A toggle latch locks each folding arm of a spraying drone. This link joins the lever to the arm's root and pushes the root against its stop. The fitter sets the latch's grip by the link's length.

- It joins two hardened cross pins, 12 mm in diameter and 75 mm apart between centres. Each can be tapped across for any thread up to 6 mm.
- At the root, the pin sits between lugs at least 8 mm apart that reach up to 10 mm from its centre toward the link.
- Length must be adjustable with everything assembled, by no more than 0.3 mm a turn, and must then lock.
- Compression: 1.5 kN, preload included.
- Spray, grit and hose washing; no grease.
- 80,000 a year.

An ordinary M6 thread moves 1 mm a turn, too coarse here. I put M6 × 1 at the lever end and M6 × 0.75 at the root end, both right-handed. Turning the link screws it out of one pin and into the other, so the length changes by the difference, 0.25 mm a turn.

The body is 8 mm hexagon bar, which gives a spanner grip along 45 mm without milling flats. It is turned down for 21 mm at each end: 12 mm passes through the pin, and 9 mm stays clear for a jam nut at the lever. At the root the hexagon starts 15 mm from the pin's centre, beyond the lugs, and only the 6 mm shank runs between them.

At the coarse thread's core, about 18 mm², 1.5 kN gives 84 MPa. Stainless 303 carries that, resists the spray and cuts freely on a bar lathe. Overall length is 87 mm.

The model, in build123d:

```python
"""Latch link. A hexagon stud about its middle, M6 at the knee and M6 x 0.75 at the lug: one turn sets the latch by 0.25 mm."""

from math import hypot, radians, tan
from build123d import *

LATCH_Y, LATCH_LUG, LATCH_KNEE, LATCH_PAST = -72, 24, 99, 4
LUG_Y = LATCH_Y - LATCH_LUG * tan(radians(LATCH_PAST))
CROSS_PIN_D = 12
LINK_LONG = hypot(LATCH_KNEE - LATCH_LUG, LATCH_Y - LUG_Y)
LINK_THREAD = 21
LINK_HEX = 8
LINK_D = 6


def outline(points, inset=0):
    """A polygon through (x, y) or (x, y, corner radius)."""
    corners = [tuple(p[:2]) for p in points]
    area = sum(a[0] * b[1] - a[1] * b[0] for a, b in zip(corners, corners[1:] + corners[:1]))
    with BuildSketch() as sketch:
        Polygon(*(corners if area > 0 else corners[::-1]), align=None)
        for x, y, radius in (p for p in points if len(p) > 2):
            fillet(sketch.vertices().sort_by_distance((x, y, 0))[0], radius)
        if inset:
            offset(amount=-inset, kind=Kind.INTERSECTION)
    return sketch.sketch


def turned(profile, mode=Mode.ADD, on=Plane.XY):
    """Revolves a profile of (radius, height) about the plane's normal."""
    revolve(on.location * Plane.XZ.location * outline(profile), Axis(on.origin, on.z_dir), mode=mode)


half, r = (LINK_LONG + CROSS_PIN_D) / 2, LINK_D / 2
with BuildPart() as part:
    with BuildSketch():
        RegularPolygon(LINK_HEX / 2, 6, major_radius=False)
    extrude(amount=half - LINK_THREAD, both=True)
    turned([(0, -half), (r - 0.7, -half), (r, 0.7 - half), (r, half - 0.7), (r - 0.7, half), (0, half)])

result = part.part
```
